Cables reach a moving vertical arm through a cable chain that loops above it, and the chain's end has to be held upright on the arm's cap, a 12 mm aluminium plate. Taking the chain's flat side as datum, the chain is 64 wide and its two M5 holes lie 36 apart, 33 mm above the cap; on the chain's side the cap has an opening for the cables that starts 3 mm away and must stay free, and on the other side it has 69 mm of room. Chain and cables push and pull with up to 20 N as the arm starts and stops. Thirty are needed each year.

The opening under the chain must stay free, so the foot points the other way. That makes the part a plain angle, laser-cut from 3 mm DC01, bent once and painted.

It is 64 mm wide, like the chain, so the chain's end lies flat across it. The upright is 53 high, which puts 20 mm of metal above the chain's screws. 20 N at 33 mm height gives 660 N mm on a 64 x 3 section, or 7 MPa. At the foot's screws the two holes leave 53 mm of that width, which makes it 8 MPa there.

The foot is 45 long and stays inside the 69 mm available. Its two M5 screws sit 30 mm from the chain's face and 40 apart. That is far enough from the bend for the heads to lie flat, and for a key to pass beside the upright. They go into threads in the cap, while the chain's own screws take nuts.

Without holes the angle couldn't be screwed to anything, so it has four of 5.5 mm, which clear M5. Each pair is centred on the 64 mm width: two in the foot, 30 mm from the chain's face and 40 apart, and two in the upright, 33 mm above the foot's underside and 36 apart, where the chain has its own.

CAD program (CadQuery, mm):

```python
"""Arm chain angle."""

import cadquery as cq

ARM_Z = (2045, 3265)
CAP_T = 12
DRAG_W = 64
Z_DRAG_ENDS = (3290, 2570)

HOLE_D = 5.5  # clears M5
CHAIN_SCREW_Z = Z_DRAG_ENDS[0] + 20 - ARM_Z[1] - CAP_T

foot = 45
height = Z_DRAG_ENDS[0] + 40 - ARM_Z[1] - CAP_T
t = 3
r = 1.5 * t  # inside of the bend

# Bent sheet
part = (
    cq.Workplane("XZ")
    .polyline([(0, height), (0, 0), (foot, 0), (foot, t), (t, t), (t, height)])
    .close()
    .extrude(DRAG_W / 2, both=True)
    .edges(cq.selectors.NearestToPointSelector((t, 0, t)))
    .fillet(r)
    .edges(cq.selectors.NearestToPointSelector((0, 0, 0)))
    .fillet(r + t)
)

# Two in the foot, for the cap's screws, and two in the upright, for the chain's
part = (
    part.faces("<Z")
    .workplane(origin=(0, 0, 0))
    .pushPoints([(30, -20), (30, 20)])
    .hole(HOLE_D)
    .faces("<X")
    .workplane(origin=(0, 0, 0))
    .pushPoints([(-18, CHAIN_SCREW_Z), (18, CHAIN_SCREW_Z)])
    .hole(HOLE_D)
)

result = part
```
